In a robot's shoulder, wires run through a thin tube on the joint's axis. An encoder reads the arm's angle from this tube, so it must turn with the arm even when the joint's safety clutch slips. This part ties tube to arm and leads the wires out. Datum: the reducer's output face, with z outward.
- Tube head: z 0 to 4, 22 mm across with two flats 19 apart; bore 15.
- Clutch plate round it: bore 27, 92 across, top at z 12. In a slip it turns against the arm.
- Arm: a ledge at z 12.3 with M3 threads at x 55, y ±12.
- The loom bends sideways at the exit and twists about 100° each way.
- Load: only the tube's own drag.
- 60 a year.

The part has to reach down through the clutch plate, grip the tube, and stand on a ledge beyond the plate's edge. That is a hub with an arm on one side and a flared hole. It carries almost no load, so printed PA12 does it in one piece without a tool.

The hub is 26 mm across, with 0.5 mm of room in the plate's bore. The arm is 3 mm thick and lies 0.3 mm above the plate, so a slipping clutch does not rub it. Two M3 screws hold it.

The socket for the tube's head has 0.3 mm of play for assembly. On such short flats that would let the tube turn about 1.5° each way, so it is set in a weak adhesive.

The hole opens from 15 to 23 mm over the last 7 mm, so the loom bends over a flare and not over an edge.

The model, in CadQuery:

```python
"""Wire guide 32."""

import cadquery as cq

CLEAR = {3: 3.4, 4: 4.5, 5: 5.5, 6: 6.6, 8: 9, 10: 11}
DRIVE = {
    32: dict(tube_d=18, tube_bore=15, floor=6, guide_screw=(55, 12)),
    25: dict(tube_d=18, tube_bore=15, floor=5, guide_screw=(42, 12)),
    20: dict(tube_d=15, tube_bore=12.5, floor=4, guide_screw=(34.5, 3.5)),
}
LINING = 1
PLATE_T = 4
TUBE_HEAD = 4
GUIDE_T = 3
GUIDE_GAP = 0.3


def clutch_stack(size):
    return DRIVE[size]["floor"] + 2 * LINING + PLATE_T


def guide_screws(size):
    x, y = DRIVE[size]["guide_screw"]
    return [(x, -y), (x, y)]


def tube_head(size, play=0):
    """The wire tube's head, with two flats along x."""
    tube_d = DRIVE[size]["tube_d"]
    flats = cq.Workplane("XY").box(tube_d + 6, tube_d + 1 + play, TUBE_HEAD, centered=(True, True, False))
    return cq.Workplane("XY").circle((tube_d + 4 + play) / 2).extrude(TUBE_HEAD).intersect(flats)


def make_wire_guide(size):
    """Screwed to the driven link: it holds the wire tube's flats, and leads the wires out through a bell mouth. z = 0 is the output's face."""
    d, under = DRIVE[size], clutch_stack(size) + GUIDE_GAP
    (x, y), hub, top = d["guide_screw"], d["tube_d"] + 8, under + GUIDE_T
    plate = (
        cq.Workplane("XY", origin=(0, 0, under))
        .polyline([(0, -hub / 2 + 1), (x - 9, -y - 3.8), (x + 3.8, -y - 3.8),
                   (x + 3.8, y + 3.8), (x - 9, y + 3.8), (0, hub / 2 - 1)])
        .close()
        .extrude(GUIDE_T)
        .edges("|Z").edges("not <X")
        .fillet(3.8)
    )
    bell_mouth = (
        cq.Workplane("XZ")
        .polyline([(0, top), ((hub - 3) / 2, top), ((hub - 8) / 2, top - 2.5),
                   (d["tube_bore"] / 2, top - 7), (d["tube_bore"] / 2, 0), (0, 0)])
        .close()
        .revolve(360, (0, 0, 0), (0, 1, 0))
    )
    screw_holes = (
        cq.Workplane("XY", origin=(0, 0, under))
        .pushPoints(guide_screws(size))
        .circle(CLEAR[3] / 2)
        .extrude(GUIDE_T)
    )
    return (
        cq.Workplane("XY", origin=(0, 0, GUIDE_GAP))
        .circle(hub / 2)
        .extrude(top - GUIDE_GAP)
        .union(plate)
        .cut(tube_head(size, GUIDE_GAP))
        .cut(bell_mouth)
        .cut(screw_holes)
    )


result = make_wire_guide(32)
```
